- Plate between the last drive of a robot arm and the cup-shaped flange that holds the gripper. Datum: the drive's output face.
- Drive: output 30 mm across, with a 15 mm recess 3 mm deep, six M3 threads and a 3 mm dowel on a 23 mm circle; wires come out of a 10 mm bore.
- Flange: its 50 mm bore, 5 mm deep, goes over this part and rests on it outside 43 mm. Four M3 screws come from the front on a 39 mm circle and end 0.6 mm above the datum. A 2 mm pin on a 47 mm circle sets the angle.
- A small circuit board stands in front on two posts with M2 studs, on a 35 mm circle.
- Load: 3 kg gripper and part; 20 N m of twist when the brake closes.
- 300 pieces a year.

Two pilots have to share one axis, so this is a turned disc of 6061-T6, drilled afterwards.

It is 49.96 mm across and 5 mm thick, which fills the flange's bore with 0.04 mm of play. A 14.96 mm spigot, 2.5 mm long, enters the output's recess. The 10 mm bore carries the wires on.

The middle is turned down to 3.5 mm over 30 mm, which lowers the output screws' heads by 1.5 mm and leaves room for the wires. The rim keeps its full 5 mm for threads: the flange's M3 screws engage 4.4 mm.

With about 3 kN a screw and a friction of 0.15, the six inner screws hold 6 × 3,000 × 0.15 × 0.0115 = 31 N m, and the four outer ones, which press the flange on the rim about 23 mm from the axis, 4 × 3,000 × 0.15 × 0.023 = 41 N m. Both exceed 20 N m.

Dowel and pin sit in slots, the pin's open to the rim, so they set only the angle.

The part in build123d (millimetres):

```python
"""Tool hub."""

from dataclasses import dataclass, replace
from build123d import *

SIDE_GAP = 1.5  # between a housing and its cheeks
HUB_D = 50
HUB_THICK = 5
HUB_SCREWS = 39
FLANGE_PIN, FLANGE_PIN_CIRCLE = (2, 8, 4), 47
TOOL_POSTS = 35
BOARD = 1.6
SLEEVE_WALL = 0.3  # of the braid round the harness in a joint
SLIP = 0.04
BEARING_FIT = 0.01
PIN_FIT, PIN_SLOT = 0.02, 0.6  # a pin clocks in a radial slot this much wider and longer, so that it does not fight the pilot
FRICTION_SHIM = 0.13
GAP_SHIM = 0.5
PITCH = {2: 0.4, 2.5: 0.45, 3: 0.5, 4: 0.7, 5: 0.8, 8: 0.5, 20: 1}  # 8 and 20: the connectors' fine threads
CLEAR = {2: 2.4, 2.5: 2.9, 3: 3.4, 4: 4.5, 5: 5.5, 8: 9}
CAP_HEAD = {2: 3.8, 2.5: 4.5, 3: 5.5, 4: 7, 8: 13}  # ISO 4762, as high as the thread is wide
DRILL_POINT = 0.182  # height of a 140 degree point, times the diameter


@dataclass
class Actuator:
    """One size of joint drive."""

    name: str
    d: float
    bore: float
    tube_d: float
    nose: float  # the output stands this far before the front cap
    output_d: float
    recess_d: float
    seal: tuple  # outside, width
    cross: tuple  # crossed roller bearing: bore, outside, width
    lip: float  # how far the front cap reaches over it
    clamp: float  # from it to the flexspline
    pitch_d: float  # of the reducer's teeth
    spline: tuple  # circular spline: outside, width
    cup: tuple  # flexspline: length up to its teeth, boss diameter, boss thickness
    v_ring: tuple  # section, fitted width
    rim: float  # of the mid plate
    ball: tuple  # rotor bearings: bore, outside, width
    tail_ball: tuple  # the cable tube's rear bearing, likewise
    hub_d: float  # of the hub that carries brake disc and encoder ring
    motor: tuple  # stator's outside, air gap's diameter, stack, end windings
    case_d: float
    brake: tuple  # diameter, length, its disc's diameter
    brake_ohms: float
    lead: tuple  # the way of the motor's leads, outside the brake's coil and disc room: radius, hole
    board: tuple  # diameter, hole, radius and size of the holes for the motor's leads
    inlet_angle: float  # where the harness passes the board's rim
    posts: tuple  # thread, circle, length
    outlet: tuple  # of the outgoing harness: its bend out of the tube, radius and span of its tie, radius of its solder pads
    sleeve: tuple  # round that harness: its inside where it lies flat
    plug: tuple  # in the output: how far it stands out; length, width and height of its spout; amperes
    pin: tuple  # through housing, front cap and gear case: diameter, length, angle
    dowel: tuple  # diameter, length, depth; it is weakly glued, and stands out of a fork's cheek so that it can be pulled
    output_screws: tuple  # these five: thread, length, circle, number
    cup_screws: tuple
    bolts: tuple
    case_screws: tuple
    mount_screws: tuple

    def __post_init__(self):
        self.z_cross = self.nose + self.seal[1] + (1.5 if self.d > 60 else 1)
        self.z_cap = self.z_cross + self.lip
        self.z_clamp = self.z_cross + self.cross[2]
        self.z_hub = self.z_clamp - 2 - FRICTION_SHIM
        self.z_cup = self.z_clamp + self.clamp
        self.z_spline = self.z_cup + self.cup[0]
        self.z_wave = self.z_spline + 0.3
        self.z_plate = self.z_spline + self.spline[1]
        self.z_front = self.z_plate + 2
        self.z_case = self.z_plate + self.rim
        self.z_stack = self.z_front + self.ball[2] + 1
        self.z_stack_end = self.z_stack + self.motor[2]
        self.z_rear = self.z_stack_end + 1.5
        self.z_wall = self.z_stack_end + self.motor[3] + 1
        self.z_back = self.z_rear + self.ball[2] + 2
        self.z_post = self.z_back + 2
        self.z_board = self.z_post + self.posts[2]
        self.z_tail = self.z_board - 4.5
        self.z_ball = self.z_tail - self.tail_ball[2]
        self.z_end = self.z_ball - 1.1 - GAP_SHIM
        self.z_seat = self.z_back + 1  # where the hub begins
        self.z_flats = self.z_post + 2.5
        self.z_outlet = self.z_board + BOARD + SLEEVE_WALL + self.sleeve[1] / 2
        self.z_bolt = self.z_case - 0.8 - self.bolts[1]
        self.shoulder_d = self.cross[0] + 6
        self.gear_room = round(self.pitch_d + 2, 1)  # round the flexspline's teeth, on both sides of the circular spline
        self.shaft_bore = self.tube_d + 1
        self.nose_d = self.ball[0] - 1  # of the rotor shaft, under the wave generator
        self.flats = self.hub_d - 2  # of the hub, under the brake disc
        self.hub_pin = 2, round((self.hub_d - self.shaft_bore) / 2 - 0.5)  # it drives the hub from a slot in the shaft's end
        self.rotor_bore = self.ball[0] + 2
        self.wall = self.nose - SIDE_GAP  # of the housing that it is screwed to
        self.track_d = self.board[1] + 2  # the encoders' rings lie outside this circle
        self.head_r = self.track_d / 2 + 4.5


LARGE = Actuator(
    "Large", d=90, bore=17, tube_d=20, nose=6, output_d=55, recess_d=22, seal=(62, 4), cross=(40, 65, 10), lip=4, clamp=3,
    pitch_d=63.5, spline=(85, 10), cup=(21, 40, 4.5), v_ring=(4, 6), rim=7, ball=(25, 37, 7), tail_ball=(20, 27, 4), hub_d=30,
    motor=(70, 51, 14, 4), case_d=73, brake=(62, 10, 46), brake_ohms=65, lead=(30.5, 4), board=(72, 17, 29, 1.45), inlet_angle=-55, posts=(3, 56, 15),
    outlet=(8.5, 13, 11, 20), sleeve=(7.8, 2.9),
    plug=(13.5, 14, 9, 4.6, 30), pin=(4, 18, 11.25), dowel=(4, 16, 6), output_screws=(4, 12, 46, 8), cup_screws=(4, 16, 30, 8), bolts=(4, 50, 75, 8),
    case_screws=(2.5, 8, 80, 4), mount_screws=(4, 10, 81, 8))
SMALL = Actuator(
    "Small", d=52, bore=10, tube_d=12, nose=5, output_d=30, recess_d=15, seal=(37, 3), cross=(25, 41, 8), lip=3, clamp=2,
    pitch_d=35.56, spline=(50, 6), cup=(14, 23, 3.5), v_ring=(3, 4.5), rim=4, ball=(17, 23, 4), tail_ball=(12, 18, 4), hub_d=22,
    motor=(40, 28, 13, 3), case_d=43, brake=(43, 13, 30), brake_ohms=240, lead=(18.5, 3), board=(44, 10, 18, 0.85), inlet_angle=0, posts=(2, 38.5, 18),
    outlet=(7, 10.5, 8.5, 16), sleeve=(5.2, 2.4),
    plug=(6.5, 7, 5.6, 2.6, 7), pin=(2, 14, 0), dowel=(3, 10, 4), output_screws=(3, 8, 23, 6), cup_screws=(2.5, 12, 17.5, 6), bolts=(2, 35, 46, 8),
    case_screws=(2, 5, 47.2, 4), mount_screws=(2.5, 8, 46.5, 4))
RECESS_DEPTH = 3


@dataclass
class Fork:
    """A forked link: x runs from the joint toward the bridge, z along the joint."""

    name: str
    drive: Actuator
    r: float
    length: float
    half: float  # half its height at the far end
    gap: float  # middle to the inside of a cheek
    cheek: float
    corner: float  # where the cheeks turn into the bridge
    edge: float
    bridge: tuple  # its inside: where it lies in the middle, and at the edges
    cap: tuple  # radius, length, half its height at the far end, corner radius
    ribs: tuple  # radii of the ribbed ring
    floor: float  # under the drive cheek's cap
    idler: tuple  # bearing: bore, outside, width
    stub: tuple  # length, screw thread, screw length, circle, pilot
    cover_d: float
    cover_step: float  # degrees between the cover's screws
    feed: float  # the side from which the harness comes

    def __post_init__(self):
        self.outside = self.gap + self.cheek
        self.grip = self.floor - 0.5
        self.side = self.gap - SIDE_GAP  # half the width of the housing between the cheeks
        self.cover_face = self.gap - 0.6
        self.z_idler = self.gap + 1.5
        self.idler_seat = self.idler[1] - BEARING_FIT * (2 if self.idler[1] > 30 else 1)
        self.z_back = self.gap + self.side  # of the housing, from the actuator's output face
        self.z_rebate = self.z_back - SKIRT_LENGTH
        self.seat = Pos(0, 0, self.gap) * Rot(180, 0, 0)  # of the actuator
        self.case = self.seat * Rot(0, 0, self.feed - self.drive.inlet_angle)


SKIRT_LENGTH = 8.5
SHOULDER = Fork("Shoulder", LARGE, r=48.5, length=89, half=41, gap=61, cheek=16, corner=35, edge=6, bridge=(53, 68), cap=(37, 52, 32.5, 8),
                ribs=(23, 34), floor=6, idler=(25, 37, 7), stub=(11, 3, 16, 17, 10), cover_d=93, cover_step=45, feed=90)
WRIST = Fork("Wrist", SMALL, r=37.5, length=62, half=32.5, gap=50, cheek=14, corner=21, edge=5.5, bridge=(41, 43), cap=(28.5, 36, 25, 6),
             ribs=(17, 25), floor=4, idler=(17, 26, 5), stub=(9, 2.5, 14, 11, 5), cover_d=71, cover_step=72, feed=180)
FLIP = Rot(180, 0, 0)


@dataclass
class Holes:
    """Like holes. Each place lies on the face, its z pointing out of the metal; a tapped hole's d is its thread."""

    places: list
    d: float
    depth: float
    kind: str = "drilled"  # or tapped, reamed
    blind: bool = False
    counterbore: tuple = None  # diameter, depth
    countersink: float = 0
    long: float = 0  # a milled slot is this much longer than wide, along the place's x

    @property
    def drill(self):
        if self.kind == "reamed":
            return round(self.d - (0.1 if self.d < 3 else 0.2), 1)
        return round(self.d - (self.kind == "tapped" and PITCH[self.d]), 2)

    @property
    def drill_depth(self):
        return self.depth + self.blind * {"drilled": 0, "tapped": 2 * PITCH.get(self.d, 0), "reamed": 0.7}[self.kind]

    @property
    def seats(self):
        """Where the screws' heads bear."""
        return [place * Pos(0, 0, -self.counterbore[1] if self.counterbore else 0) for place in self.places]

    def at(self, frame):
        return replace(self, places=[frame * place for place in self.places])


def ring(circle, number, z, start=0, down=False):
    """Places on a bolt circle."""
    return [Rot(0, 0, start + k * 360 / number) * Pos(circle / 2, 0, z) * Rot(180 * down, 0, 0) for k in range(number)]


def pin_slot(places, d, depth, blind=False, long=PIN_SLOT):
    return Holes(places, d + PIN_FIT, depth, blind=blind, long=long)


def outline(*corners):
    """Half the section of a round piece, from corners (diameter, z) or (diameter, z, chamfer)."""
    with BuildSketch(Plane.XZ) as section:
        with BuildLine():
            Polyline(*[(d / 2, z) for d, z, *_ in corners], close=True)
        make_face()
        for d, z, *edge in corners:
            if any(edge):
                chamfer(section.vertices().sort_by_distance((d / 2, z, 0))[0], edge[0])
    return section.sketch


def turned(*corners):
    with BuildPart() as piece:
        revolve(outline(*corners), Axis.Z)
    return piece.part


def hole_shape(h):
    side = [(h.d, 0.5), (h.d, -h.depth)]
    if h.counterbore:
        side[:1] = [(h.counterbore[0], 0.5), (h.counterbore[0], -h.counterbore[1]), (h.d, -h.counterbore[1])]
    if h.countersink:
        side[:1] = [(h.countersink, 0.5), (h.countersink, 0), (h.d, (h.d - h.countersink) / 2)]
    if h.drill_depth > h.depth:
        side += [(h.drill, -h.depth), (h.drill, -h.drill_depth)]
    return turned((0, 0.5), *side, (0, -h.drill_depth - h.blind * DRILL_POINT * h.drill))


def slot_shape(h):
    with BuildPart() as slot:
        with BuildSketch(Plane.XY.offset(0.5)):
            SlotCenterToCenter(h.long, h.d)
        extrude(amount=-h.depth - 0.5)
    return slot.part


def drill(*patterns):
    """Cuts hole patterns from the part that is being built."""
    for h in patterns:
        tool = slot_shape(h) if h.long else hole_shape(h)
        with Locations(*h.places):
            add(tool, mode=Mode.SUBTRACT)


def output_places(a, z, down):
    """The screws and the dowel by which a link sits on an output; the harness passes between two screws."""
    _, _, circle, number = a.output_screws
    return ring(circle, number, z, 180 / number, down), ring(circle, 1, z, 180, down)


def output_grip(a):
    return (WRIST if a is SMALL else SHOULDER).grip


def link_holes(a, thick):
    """The holes of a link that is this thick on an output, in the actuator's frame."""
    thread = a.output_screws[0]
    screws, dowel = output_places(a, -thick, True)
    sink = thick - output_grip(a)
    return [Holes(screws, CLEAR[thread], thick, counterbore=(CAP_HEAD[thread] + 0.5, sink) if sink else None), pin_slot(dowel, a.dowel[0], thick)]


def hub_screw_places(z):
    return ring(HUB_SCREWS, 4, z, 22.5)


def tool_post_places(z):
    return ring(TOOL_POSTS, 2, z, 67.5)


def tool_hub_holes():
    pin = ring(FLANGE_PIN_CIRCLE + 2, 1, HUB_THICK, 180)  # its slot is open to the rim
    return [*(h.at(FLIP * Rot(0, 0, 180)) for h in link_holes(SMALL, WRIST.grip)), Holes(hub_screw_places(HUB_THICK), 3, HUB_THICK, "tapped"),
            Holes(tool_post_places(HUB_THICK), 2, HUB_THICK, "tapped"), pin_slot(pin, FLANGE_PIN[0], HUB_THICK, long=2 + PIN_SLOT)]


def tool_hub_outline():
    spigot, outside, recess = SMALL.recess_d - SLIP, HUB_D - SLIP, SMALL.output_d
    return [(SMALL.bore, 0.5 - RECESS_DEPTH), (spigot, 0.5 - RECESS_DEPTH, 0.3), (spigot, 0), (outside, 0), (outside, HUB_THICK, 0.3),
            (recess, HUB_THICK, 0.3), (recess, WRIST.grip), (SMALL.bore, WRIST.grip, 0.5)]


with BuildPart() as hub:
    revolve(outline(*tool_hub_outline()), Axis.Z)
    drill(*tool_hub_holes())

result = hub.part
```
